The lower part of a chef's hat sits on a figure's head and carries a puffed cloth crown; 300 are needed a year. In the plane where the hat rests, which leans back 28°, the head is an oval about 190 mm wide and 200 mm long, while the crown's mouth is an oval of 216 x 240 mm in a parallel plane 56 mm above it, its centre 4 mm further back. A flat red tape 10 mm wide runs round the top edge, and the hat must slip off by hand for washing.

The band has to grow from the head's oval to the crown's, so it is a flared ring of white fabric, 0.8 mm thick, shaped over a pad and trimmed.

At the bottom it measures 191 x 201 mm outside, which leaves the inside at the head's own size. The hat then rests on the head without a fastener and pulls straight off.

It widens over the first 46 mm to 216 x 240 mm. The flare is greatest at the back, because the crown's centre lies 4 mm further back. The last 10 mm, up to the full height of 56 mm, do not flare. A straight tape lies flat there; on the slope its upper edge would be too short and pucker the cloth. The top edge matches the crown's mouth, so the two are sewn together edge to edge.

The model, in CadQuery:

```python
"""Hat band."""

import cadquery as cq

CLOTH = 0.8  # taken level: square to the slope the model's wall thins to 0.71 at the back, the real cloth does not
BAND_H, STRIPE_H = 56, 10
BAND_ROWS = [(0, -95.7, 95.7, -100.6, 100.6), (BAND_H - STRIPE_H, -108, 108, -116, 124), (BAND_H, -108, 108, -116, 124)]


def band_form(inset):
    form = cq.Workplane("XY")
    for z, x0, x1, y0, y1 in BAND_ROWS:
        form = form.copyWorkplane(cq.Workplane("XY", origin=(0, (y0 + y1) / 2, z))).ellipse(
            (x1 - x0) / 2 - inset, (y1 - y0) / 2 - inset
        )
    return form.loft(ruled=True)


band = band_form(0).cut(band_form(CLOTH))

result = band
```
